The torso's circuit board sits behind a removable back, which also carries the emergency stop. Heights are from the floor, y is rearwards from the mast's axis.

The styled surface lies at y 82 at 930 mm, 83 at 1,090, 84 at 1,160 and 77 at 1,260, then closes over the shoulders at 1,308. Side panels meet it on a seam 62 mm from the middle up to about 1,000 mm, widening to about 128 at 1,188. The front panel meets it at y 0, the waist ring's top at 863 mm. A 30 mm neck tube passes the top.

Four M4 standoffs end at y 72, x ±34, heights 930 and 1,100, with 2.4 mm rubber washers that the screws squeeze to 2 mm. The stop button has a 22 mm body, a 29.5 mm collar and takes panels up to 5 mm; centre it at 1,165 mm. Staff hit it with the palm. One per robot, 300 a year.

An open, gently curved panel at 300 a year suits thermoforming: ABS sheet in a one-sided female tool, trimmed and drilled afterwards. The finished wall is 3 mm.

The standoffs and washers put the inner face at y 74, so the screw seats lie at y 77, a few millimetres under the surface. Each is a flat 13 mm across with sloping sides that leave the tool. The 5.5 mm holes give the M4 screws room for scatter. A 44 mm flat at y 80 seats the stop's collar, with a 22.5 mm hole. It sits 65 mm above the upper screws, which take the palm's push.

The shoulder's top falls 1.5 degrees to the rear for draft. The edges stay 0.4 mm inside the seams, and a half-round notch of 36 mm clears the neck tube by 3 mm.

The part in build123d (millimetres):

```python
"""Back panel."""

import functools
import math
from build123d import *

WALL = 3
WAIST_Z = 854
SHOULDER_Z = 1308
KNEE_X, KNEE_Y, KNEE_FULLNESS = 124, 112, 2.1
HEM_RADII = (263, 268, 284, 305, 321, 331, 334, 328, 311, 281, 254, 237, 231, 235, 247, 262, 274, 281, 283)
BASE_WIDEST_Z = 56
BASE_ROWS = [(28, 94), (40, 98), (BASE_WIDEST_Z, 100), (100, 94), (140, 83), (180, 66), (220, 47), (270, 26), (330, 11), (385, 3), (430, 0)]
COLUMN_ROWS = [(405, -125, 125, -113, 113, 2.1), (480, -122, 122, -111, 111, 2.1), (550, -128, 128, -116, 116, 2.1), (620, -143, 143, -127, 127, 2.1),
               (690, -161, 161, -139, 139, 2.1), (745, -167, 167, -141, 140, 2.1), (805, -158, 158, -129, 125, 2.1), (872, -123, 123, -100, 98, 2.2)]
TORSO_ROWS = [(835, -125, 125, -96, 99, 2.3), (930, -113, 113, -99, 82, 2.4), (1010, -120, 120, -112, 81, 2.5), (1090, -138, 138, -121, 83, 2.6),
              (1160, -159, 159, -121, 84, 2.8), (1220, -172, 172, -108, 83, 3.2), (1260, -172, 172, -88, 77, 3.3), (1285, -158, 158, -69, 67, 3.2),
              (1301, -128, 128, -55, 55, 3), (1313, -70, 70, -42, 42, 2.6)]
UPPER_ARM_ROWS = [(960, 150, 222, -65, 5, 2), (1050, 149, 223, -63, 21, 2.1), (1130, 143, 225, -62, 38, 2.2), (1190, 130, 225, -62, 47, 2.3),
                  (1230, 118, 218, -59, 46, 2.3), (1258, 112, 200, -50, 39, 2.3), (1272, 115, 178, -37, 27, 2.2), (1278, 126, 158, -22, 12, 2.1)]
HEAD_ROWS = [(0, 110, 103), (30, 107, 100), (62, 99, 92), (94, 85, 80), (136, 57, 57)]
ELBOW_ROWS = [(-36, 0, 36, 0, 36), (-38, -9, 29, -48, 36), (-42, -15, 19, -90, 36), (-49, -19, -10, -109, 36), (-58, -20, -42, -105, 36), (-68, -17, -68, -95, 36)]
FOREARM_ROWS = [ELBOW_ROWS[-1], (-110, 8, -125, -67, 38), (-157, 38, -178, -29, 38), (-218, 80, -244, 28, 34)]
FLANK_LINE = [(62, 800), (62, 1000, 400), (80, 1140, 70), (128, 1188, 20), (145, 1345)]
WAIST_BAND = 9
SHOULDER_AT, SHOULDER_LEAN = (156, -5, 1213), 7
SIDES = (1, -1)  # the robot's left, then its right
FRONT = (0, -1, 0)
BACK = (0, 1, 0)
UP = (Align.CENTER, Align.CENTER, Align.MIN)


def rounded(corners):
    """A face from corners (x, y) or (x, y, radius)."""
    points, ends, edges = [Vector(*c[:2]) for c in corners], [], []
    for k, (p, corner) in enumerate(zip(points, corners)):
        if len(corner) == 2:
            ends.append((p, p))
            continue
        back, on = (points[k - 1] - p).normalized(), (points[(k + 1) % len(points)] - p).normalized()
        half, r = math.acos(back.dot(on)) / 2, corner[2]
        ends.append((p + back * r / math.tan(half), p + on * r / math.tan(half)))
        edges.append(Edge.make_three_point_arc(ends[-1][0], p + (back + on).normalized() * (r / math.sin(half) - r), ends[-1][1]))
    return Face(Wire(edges + [Edge.make_line(ends[k - 1][1], ends[k][0]) for k in range(len(ends))]))


def both_sides(corners):
    """Corners on the +x side, followed by their mirror image."""
    return [*corners, *[(-c[0], *c[1:]) for c in reversed(corners)]]


def prism(corners, plane, grow=0):
    """A seam line's outline, grown or shrunk, drawn right through the robot."""
    with BuildPart() as block:
        with BuildSketch(plane):
            add(rounded(corners))
            if grow:
                offset(amount=grow, kind=Kind.INTERSECTION)
        extrude(amount=400, both=True)
    return block.part


def eased(rows, count):
    """So many rows at even steps, on curves that pass through the given ones and never overshoot them."""
    steps = [math.dist(a, b) for a, b in zip(rows, rows[1:])]
    rates = [[(v - u) / h for u, v in zip(a, b)] for a, b, h in zip(rows, rows[1:], steps)]
    slopes = [rates[0], *([2 * p * q / (p + q) if p * q > 0 else 0 for p, q in zip(a, b)] for a, b in zip(rates, rates[1:])), rates[-1]]
    out = []
    for i in range(count):
        s, k = i * sum(steps) / (count - 1), 0
        while k < len(steps) - 1 and s > steps[k]:
            s, k = s - steps[k], k + 1
        t, h = s / steps[k], steps[k]
        out.append([(1 + 2 * t) * (1 - t) ** 2 * a + t * (1 - t) ** 2 * h * p + t * t * (3 - 2 * t) * b + t * t * (t - 1) * h * q
                    for a, b, p, q in zip(rows[k], rows[k + 1], slopes[k], slopes[k + 1])])
    return out


def oval(fullness, count, start):
    """Points round a unit oval; fullness 2 is a circle, 4 nearly a square."""
    ways = [(math.cos(t), math.sin(t)) for t in (math.radians(start) + math.tau * k / count for k in range(count))]
    return [(c / r, s / r) for c, s in ways for r in [(abs(c) ** fullness + abs(s) ** fullness) ** (1 / fullness)]]


def base_rings():
    radii, rings = HEM_RADII[::-1] + HEM_RADII[1:-1], []
    for z, share in eased(BASE_ROWS, 22):
        rings.append([])
        for (c, s), hem in zip(oval(2, len(radii), 90), radii):
            knee = (abs(c / KNEE_X) ** KNEE_FULLNESS + abs(s / KNEE_Y) ** KNEE_FULLNESS) ** (-1 / KNEE_FULLNESS)
            r = knee + (hem - knee) * share / 100
            rings[-1].append(Vector(r * c, r * s, z))
    return rings


def upright_rings(rows, count, around, start):
    return [[Vector((x0 + x1 + (x1 - x0) * c) / 2, (y0 + y1 + (y1 - y0) * s) / 2, z) for c, s in oval(fullness, around, start)]
            for z, x0, x1, y0, y1, fullness in eased(rows, count)]


def head_rings():
    rows = [(-x, y, z) for x, y, z in HEAD_ROWS[:0:-1]] + HEAD_ROWS
    return [[Vector(x, y * c, z * s) for c, s in oval(2, 16, -30)] for x, y, z in eased(rows, 11)]


def bent_rings(rows, count):
    return [[Vector(half * c, (y0 + y1 + (y1 - y0) * s) / 2, (z0 + z1 + (z1 - z0) * s) / 2) for c, s in oval(2, 12, 30)] for y0, z0, y1, z1, half in eased(rows, count)]


RINGS = {"base": base_rings(), "column": upright_rings(COLUMN_ROWS, 12, 20, 72), "torso": upright_rings(TORSO_ROWS, 22, 28, 90), "head": head_rings(),
         "upper arm": upright_rings(UPPER_ARM_ROWS, 22, 16, 135), "elbow": bent_rings(ELBOW_ROWS, 14), "forearm": bent_rings(FOREARM_ROWS, 6)}


@functools.cache
def skin(name, depth=0):
    """The solid lofted through a limb's rings, or what lies a depth under its surface. Its ends run past the piece."""
    rings, wires = RINGS[name], []
    for i, ring in enumerate(rings):
        before, after, middle = rings[max(i - 1, 0)], rings[min(i + 1, len(rings) - 1)], sum(ring, Vector()) / len(ring)
        axis, points = (ring[0] - middle).cross(ring[2] - middle), []
        for k, p in enumerate(ring):
            along = after[k] - before[k]
            normal = (ring[(k + 1) % len(ring)] - ring[k - 1]).cross(along).normalized()
            shift = normal * math.copysign(depth, normal.dot(middle - p))
            if i in (0, len(rings) - 1):  # the end rings stay flat
                shift -= along * (shift.dot(axis) / along.dot(axis))
            points.append(p + shift)
        wires.append(Wire([Edge.make_spline(points, periodic=True, parameters=list(range(len(points) + 1)))]))
    return Solid.make_loft(wires)


def level(z):
    return Plane.XY.offset(z)


def shoulder(side):
    """An arm's seat on the torso, z into the arm: side is 1 for the left arm."""
    return Plane(Pos(side * SHOULDER_AT[0], *SHOULDER_AT[1:]) * Rot(0, 0, side * 90) * Rot(90 + SHOULDER_LEAN, 0, 0))


CLEAR = {3: 3.4, 4: 4.5, 5: 5.5, 6: 6.6}  # ISO 273 clearance holes
NECK_NOTCH_D = 36
SHEET = 2
MAST = 40
FRAME_Z = WAIST_Z + WAIST_BAND
CHEST_PLATE_Y = -60
PANEL_GAP, PANEL_SCREW_X, PAD_T = 0.4, 34, 2
PANEL_ROWS = [(930, 25), (1100, 50)]  # height of a pair of panel screws, length of the chest's standoffs there
PANEL_SCREWS = [(side * PANEL_SCREW_X, z) for z, _ in PANEL_ROWS for side in SIDES]
BACK_STANDOFF = 50
SPINE_PLATE_Y = MAST / 2 + SHEET
CHEST_SEATS = [Plane((side * PANEL_SCREW_X, CHEST_PLATE_Y - SHEET - long - PAD_T - WALL, z), z_dir=FRONT) for z, long in PANEL_ROWS for side in SIDES]
BACK_SEATS = [Plane((x, SPINE_PLATE_Y + BACK_STANDOFF + PAD_T + WALL, z), z_dir=BACK) for x, z in PANEL_SCREWS]
FLANK_SEAT_X, FLANK_SEAT_Z = 112, 895
FLANK_SEATS = [Plane((side * FLANK_SEAT_X, 0, FLANK_SEAT_Z), z_dir=(side, 0, 0)) for side in SIDES]
STOP_SEAT, STOP_HOLE = Plane((0, 80, 1165), x_dir=(-1, 0, 0), z_dir=BACK), 22.5  # IEC 60947-5-1 panel hole
DIMPLES = [*[(seat, 13) for seat in CHEST_SEATS + BACK_SEATS + FLANK_SEATS], (STOP_SEAT, 44)]


@functools.cache
def torso_body(depth=0):
    with BuildPart() as body:
        add(skin("torso", depth))
        for side in SIDES:  # the top falls to front and back, for draft
            split(bisect_by=Plane(Pos(0, 0, SHOULDER_Z - depth) * Rot(side * 1.5, 0, 0)), keep=Keep.BOTTOM)
        with Locations(*[shoulder(side).offset(-depth) for side in SIDES]):
            Box(300, 320, 60, align=UP, mode=Mode.SUBTRACT)
        for seat, floor_d in DIMPLES:  # flat seats for the screws and the stop button
            with Locations(seat.offset(-depth)):
                Cone(floor_d / 2 + 0.4 * depth, floor_d / 2 + 0.4 * depth + 20, 12, align=UP, mode=Mode.SUBTRACT)
    return body.part


@functools.cache
def torso_shell():
    """The whole torso, from which its four panels are cut."""
    with BuildPart() as shell:
        add(torso_body())
        split(bisect_by=level(FRAME_Z + PANEL_GAP))
        add(torso_body(WALL), mode=Mode.SUBTRACT)
        with Locations(*CHEST_SEATS, *BACK_SEATS, *FLANK_SEATS):
            Cylinder(CLEAR[5] / 2, 3 * WALL, mode=Mode.SUBTRACT)
        with Locations((0, 0, SHOULDER_Z)):
            Cylinder(NECK_NOTCH_D / 2, 3 * WALL, mode=Mode.SUBTRACT)
    return shell.part


with BuildPart() as panel:
    add(torso_shell())
    add(prism(both_sides(FLANK_LINE), Plane.XZ, -PANEL_GAP), mode=Mode.INTERSECT)
    split(bisect_by=Plane.XZ.offset(-PANEL_GAP), keep=Keep.BOTTOM)
    with Locations(STOP_SEAT):
        Cylinder(STOP_HOLE / 2, 3 * WALL, mode=Mode.SUBTRACT)

result = panel.part
```
